Water boils on the floor of a horizontal steriliser chamber of 381 mm bore, and something must keep it from running forward to the door seal. The water stands up to 165 mm below the chamber's axis; the chamber wall begins 5 mm ahead of the front plate's face, and a level electrode comes up through the floor 72 mm behind that face. A removable rack is also to be located here: its tongue, 60 mm wide and 3 mm thick, lies 37 to 40 mm behind the face, centred, and reaches down to 161 mm below the axis. An M4 × 8 button-head screw goes into this part from above, centred, 17 mm behind the face; its head is 7.6 mm wide and 2.2 mm high. The rack is lifted 6 mm to come out forward over this part, everything sits in wet steam at up to 137 °C, and 400 are needed yearly.

Two jobs lie close together, a wall against the water and a seat for the rack, so one folded piece does both. I use 2 mm 316 sheet, laser cut and bent once, then welded into the bore and polished with it.

The upright wall stands 5 mm behind the front plate's face, and its lower edge follows the bore with 0.1 mm to spare for the weld. It meets the bore up to 162 mm below the axis, 3 mm above the water. Above that the bend begins, and the sheet is kept narrow enough for the bend to clear the curved chamber.

From the top of the wall a ledge runs back 41 mm, 158 mm below the axis. The tongue drops 3 mm into a slot of 62 × 5 mm in it, which leaves 1 mm on every side, so the rack goes in easily but cannot slide out with its load. The ledge also has a tapped M4 hole for the screw. Lifted 6 mm, the tongue passes 3 mm above the ledge and 0.8 mm above the screw's head.

The part in FreeCAD (millimetres):

```python
"""Dam. The origin is on the chamber's axis, level with the front of the upright wall,
5 mm behind the front plate's face; y runs back and z up."""

import math
import FreeCAD as App
import Part
from FreeCAD import Vector

PLATE = 2
BORE_R, WALL = 190.5, 3
DAM_Y, DAM_L, DAM_TOP, DAM_SCREW_Y = 5, 41, -158, 17
RACK_YS = (40, 470)
TONGUE_W = 60


def block(x0, x1, y0, y1, z0, z1):
    return Part.makeBox(x1 - x0, y1 - y0, z1 - z0, Vector(x0, y0, z0))


def rod(d, a, b):
    way = Vector(*b) - Vector(*a)
    return Part.makeCylinder(d / 2, way.Length, Vector(*a), way)


def pan(x0, x1, width, top, bottom, t):
    """Sheet below z = top with its front wall folded down to bottom, inside radius t."""
    def at(y, z):
        return Vector(x0, y, z)

    def bend(r, start, end):
        middle = at(2 * t - r * math.sqrt(0.5), top - 2 * t + r * math.sqrt(0.5))
        return Part.Arc(start, middle, end).toShape()

    outer = [at(width, top), at(2 * t, top), at(0, top - 2 * t), at(0, bottom)]
    inner = [at(t, bottom), at(t, top - 2 * t), at(2 * t, top - t), at(width, top - t)]
    wire = Part.Wire([
        Part.LineSegment(outer[0], outer[1]).toShape(),
        bend(2 * t, outer[1], outer[2]),
        Part.LineSegment(outer[2], outer[3]).toShape(),
        Part.LineSegment(outer[3], inner[0]).toShape(),
        Part.LineSegment(inner[0], inner[1]).toShape(),
        bend(t, inner[1], inner[2]),
        Part.LineSegment(inner[2], inner[3]).toShape(),
        Part.LineSegment(inner[3], outer[0]).toShape(),
    ])
    return Part.Face(wire).extrude(Vector(x1 - x0, 0, 0))


half = math.sqrt(BORE_R ** 2 - (DAM_TOP - 2 * PLATE) ** 2) - 0.5
dam = pan(-half, half, DAM_L, DAM_TOP, -BORE_R, PLATE)
dam = dam.common(rod(2 * BORE_R - 0.2, (0, 0, 0), (0, DAM_L, 0)))
dam = dam.cut(rod(4, (0, DAM_SCREW_Y - DAM_Y, DAM_TOP - PLATE), (0, DAM_SCREW_Y - DAM_Y, DAM_TOP)))
dam = dam.cut(block(-TONGUE_W / 2 - 1, TONGUE_W / 2 + 1, RACK_YS[0] - DAM_Y - WALL - 1, RACK_YS[0] - DAM_Y + 1, DAM_TOP - PLATE, DAM_TOP))

result = dam
Part.show(result)
```
